Round the crown of a robot joint's moulded lid runs a ring in a contrasting colour, which takes the knocks of cups and cloths. With z = 0 where the joint's axis meets the ring's lower edge, that edge lies on a plane tilted 12° and the upper edge on one tilted 8° to the same side, 11 mm higher on the axis; seen along the axis, the lid's rebate narrows from Ø104.7 to Ø86.7 between them, and the lid's shoulder below is Ø108. The ring must finish flush with that shoulder. It carries no load, and the yearly need is 400.

A separate ring gives a clean colour line without masking the lid for paint. Its shape is awkward, though: a cone between two planes that are not parallel, so its height changes all the way round. Turning cannot make that in one go, and a mould for 400 plain rings a year is hard to pay back. Printing in PA12 powder needs no tool, and nylon is tough enough for knocks.

The outside runs from Ø108 at the lower edge, flush with the lid's shoulder, to Ø90 at the top. The wall is 1.45 mm as seen along the axis, which makes 1.0 to 1.2 mm through the slope. Inside, 0.21 mm is left all round for adhesive. A gap of 0.06 mm would do for the adhesive alone, but a printed ring's bore scatters by about 0.3 mm either way on the diameter: with that gap, a tight one would jam on the cone 0.1 to 0.2 mm above the lid's shoulder. The bore is therefore 0.3 mm wider on the diameter, so that even a tight ring keeps 0.06 mm all round.

The cone centres the ring on the lid, though only roughly with so wide a bore, so the ring is lined up with the shoulder by hand while the adhesive sets. The two tilted edges show which way round it goes. It therefore has no lugs, screws or clips. It is painted grey after printing.

The part in CadQuery (millimetres):

```python
"""Large rim. Drawn in the joint's frame: the brief's z = 0 lies at z = 126 here."""

from math import cos, radians, sin
import cadquery as cq

FRONT = 61
RIM = (54, 65)
CROWN = (45, 76)
RIM_TILT = 12
CROWN_TILT = 8
RIM_WALL = 1.6
PRINT_SCATTER = 0.15  # of a printed bore, a side; taken off the wall, so that a tight ring still reaches the lid's shoulder


def slant(z, tilt):
    """A plane through the axis at z that rises toward +x."""
    t = radians(tilt)
    return cq.Plane(origin=(0, 0, z), xDir=(cos(t), 0, sin(t)), normal=(-sin(t), 0, cos(t)))


def slanted_round(r, z, tilt):
    """A section on a slanted plane that is round when seen along the axis."""
    return cq.Workplane(slant(z, tilt)).ellipse(r / cos(radians(tilt)), r).val()


def bevel_sections(inset):
    return [slanted_round(RIM[0] - inset, FRONT + RIM[1], RIM_TILT),
            slanted_round(CROWN[0] - inset, FRONT + CROWN[1], CROWN_TILT)]


outer = cq.Workplane(obj=cq.Solid.makeLoft(bevel_sections(0)))
inner = cq.Workplane(obj=cq.Solid.makeLoft(bevel_sections(RIM_WALL - PRINT_SCATTER)))

result = outer.cut(inner)
```
